A mast stands on the neck beam of an animatronic dinosaur, and four balance springs pull its top backward. It needs bracing, which is this part's job.

The beam is a level steel tube, 80 mm wide with 5 mm walls. The mast is a 60 x 40 x 3 mm tube, 60 mm across the beam, and its top leans 4° forward. Datum is the mast's centre where it meets the beam's top. The springs pull at right angles to the mast, 345 mm up, with 2.1 to 5.8 kN together, changing with every nod. A cross bar for them sits on the mast's front at that height.

The beam's top is free for 400 mm behind the mast. Everything here is welded. It works inside the hide, in damp heat. One per figure, 30 figures a year.

Alone, the mast would bend at its foot with 5.8 kN x 345 mm / 7.15 cm³ = 280 MPa, far too much for a weld that is loaded at every nod. A strut behind it turns that bending into thrust.

The stay meets the mast's rear face about 320 mm up, just under the line of pull, and lands on the beam 300 mm behind the mast. It stands at 47° and takes about 9 kN. On a 60 x 40 x 3 tube in S355 that is only 16 MPa.

The section is chosen for its foot, not for strength. At 60 mm across, its sides press close to the beam's side walls. A narrow tube would push on the middle of the beam's top wall and flex it each time.

It is sawn about 440 mm long on its centre line, with one end cut to the leaning mast and the other to the level beam.

The part in CadQuery (millimetres):

```python
"""Neck stay. It is drawn lying along x, underside up, with the origin in the middle of its cut on the mast.
The places below count from the neck's upright shaft and from the floor."""

import math
import cadquery as cq

PITCH_Z = 3250
BEAM = (80, 80, 5)
SPRING_BAR_X = 130
SPRING_BAR_Z = 3700
FLAT_TUBE = (60, 40, 3)
NECK_SPRING_L = 880
NECK_HOOK = 38
NECK_SPRING_SLOPE = 4  # seen from the head, the springs keep within 2 degrees of this line through the whole nod


class EyeBolt:
    """DIN 444, threaded up to the eye. It draws a spring tight after it is hooked on slack, and sets the balance."""

    def __init__(self, d, length, hole, eye, thick, out):
        self.d = d
        self.length = length
        self.hole = hole
        self.eye = eye
        self.thick = thick
        self.out = out  # from its seat to the wire of the hook


NECK_EYE = EyeBolt(12, 260, 12, 25, 14, 45)


def spot(at, *point):
    return cq.Vector((at * cq.Location(cq.Vector(*point))).toTuple()[0])


def way(at, *direction):
    return spot(at, *direction) - spot(at, 0, 0, 0)


FRONT = (1, 0, 0)
LEFT = (0, 1, 0)
UP = (0, 0, 1)
SPRING_LINE = cq.Location((SPRING_BAR_X, 0, SPRING_BAR_Z), LEFT, NECK_SPRING_SLOPE)  # x runs along the neck springs
NECK_SEAT_X = NECK_HOOK + NECK_SPRING_L + NECK_EYE.out
MAST_X = NECK_SEAT_X - FLAT_TUBE[1] / 2


class Member:
    """A length of tube along x, the mitre and bevel at each end, and where it lies."""

    def __init__(self, section, length, start, end, at):
        self.section = section
        self.length = length
        self.start = start
        self.end = end
        self.at = at


def member(section, a, b, across=LEFT, cut_a=None, cut_b=None):
    """The tube from a to b, with its width across; an end is square, or cut to the plane with the given normal."""
    x = (b - a).normalized()
    plane = cq.Plane(origin=a, xDir=x, normal=x.cross(cq.Vector(across)))
    ends = [tuple(round(math.degrees(math.atan(-cq.Vector(n).dot(side) / cq.Vector(n).dot(x))), 2) + 0 for side in (plane.yDir, plane.zDir)) if n is not None else (0, 0) for n in (cut_a, cut_b)]
    return Member(section, (b - a).Length, *ends, cq.Location(plane))


BEAM_TOP = PITCH_Z + BEAM[1] / 2
MAST_HIGH = (spot(SPRING_LINE, MAST_X, 0, 0).z - BEAM_TOP) / math.cos(math.radians(NECK_SPRING_SLOPE))
NECK_MAST = member(FLAT_TUBE, spot(SPRING_LINE, MAST_X, 0, -MAST_HIGH), spot(SPRING_LINE, MAST_X, 0, 25), LEFT, UP)
NECK_STAY = member(FLAT_TUBE, spot(SPRING_LINE, MAST_X - FLAT_TUBE[1] / 2, 0, -25), spot(NECK_MAST.at, 0, 0, 0) - cq.Vector(300, 0, 0), LEFT, way(SPRING_LINE, *FRONT), UP)
tube = NECK_STAY

wide, high, wall = tube.section
stock = cq.Workplane("YZ", origin=(-wide - high, 0, 0))
stock_length = tube.length + 2 * (wide + high)
outside = stock.rect(wide, high).extrude(stock_length).edges("|X").fillet(1.5 * wall)
inside = stock.rect(wide - 2 * wall, high - 2 * wall).extrude(stock_length).edges("|X").fillet(0.5 * wall)

# the side view between the two bevels, drawn past the top and bottom of the tube
start_run, end_run = (high * math.tan(math.radians(bevel)) for _, bevel in (tube.start, tube.end))
side_view = (
    cq.Workplane("XZ")
    .polyline([(-start_run, -high), (tube.length - end_run, -high), (tube.length + end_run, high), (start_run, high)])
    .close()
    .extrude(wide, both=True)
)

result = outside.cut(inside).intersect(side_view)
```
